- Carries a satellite receiver with built-in compass at the tail of a drone, under the canopy.
- Datum: the deck's top face, midway between two captive M3 threads at x = ±18; y toward the nose.
- The receiver is a disc 40 mm across and 11 mm high, 22 g, stuck on by its flat underside. Its centre belongs at y = -35.
- Heavy battery currents run below the deck and beside the battery. The compass should be as far above the deck as the room allows, at least 18 mm.
- The canopy slopes down behind; at y = -55 its inner face is 35 mm over the deck.
- The battery tray begins at y = 13.
- Landings of 3 g; damp air.
- Quantity: 60 a year.

Under the sloping canopy the receiver's top can reach about 31 mm, so its seat goes 20 mm over the deck and leaves some 4 mm free. Aluminium does not disturb the compass, and 5052-H32 takes the bends.

One strip, 48 mm wide and 1 mm thick, is laser-cut and bent to a Z. An 18 mm foot points toward the nose with two 3.4 mm holes, a riser stands behind them, and a 44 mm shelf runs back under the receiver. With the shelf turned away from the foot, the screws stay open to a driver from above.

At 3 g the receiver weighs 0.65 N. On a lever of 35 mm to the screws that makes about 3 MPa in the foot, so 1 mm is ample. The shelf has a 22 mm hole under the receiver, which leaves a 9 mm ring for the tape.

The part in FreeCAD (millimetres):

```python
"""GNSS bracket. Here y counts from the middle of the riser, 12 mm behind the brief's datum between the screws."""

import FreeCAD as App
import Part
from FreeCAD import Vector

M2, M3 = 2, 3
CLEAR = {M2: 2.3, M3: 3.4}
TRAY_T = 1
BRACKET_W = 48
BRACKET_H = 20
BRACKET_FOOT = 18
BRACKET_TOP = 44
BRACKET_WINDOW = 22
BRACKET_SCREWS = ((-18, 12), (18, 12))
GNSS_Y = -23


def fillet_at(shape, radius, places):
    """Round the edges whose middles lie at the given places."""
    edges = [e for e in shape.Edges if any(e.CenterOfMass.isEqual(p, 1e-4) for p in places)]
    return shape.makeFillet(radius, edges)


# The edge view of the bent strip, with sharp corners
half = TRAY_T / 2
section = [
    (-BRACKET_TOP, BRACKET_H),
    (half, BRACKET_H),
    (half, TRAY_T),
    (BRACKET_FOOT, TRAY_T),
    (BRACKET_FOOT, 0),
    (-half, 0),
    (-half, BRACKET_H - TRAY_T),
    (-BRACKET_TOP, BRACKET_H - TRAY_T),
]
points = [Vector(-BRACKET_W / 2, y, z) for y, z in section]
bracket = Part.Face(Part.makePolygon(points + points[:1])).extrude(Vector(BRACKET_W, 0, 0))

# Bends have one thickness of inner radius
bracket = fillet_at(bracket, TRAY_T, [Vector(0, half, TRAY_T), Vector(0, -half, BRACKET_H - TRAY_T)])
bracket = fillet_at(bracket, 2 * TRAY_T, [Vector(0, half, BRACKET_H), Vector(0, -half, 0)])

holes = [Part.makeCylinder(CLEAR[M3] / 2, BRACKET_H, Vector(x, y, 0)) for x, y in BRACKET_SCREWS]
holes.append(Part.makeCylinder(BRACKET_WINDOW / 2, BRACKET_H, Vector(0, GNSS_Y, 0)))
for hole in holes:
    bracket = bracket.cut(hole)

result = bracket
Part.show(result)
```
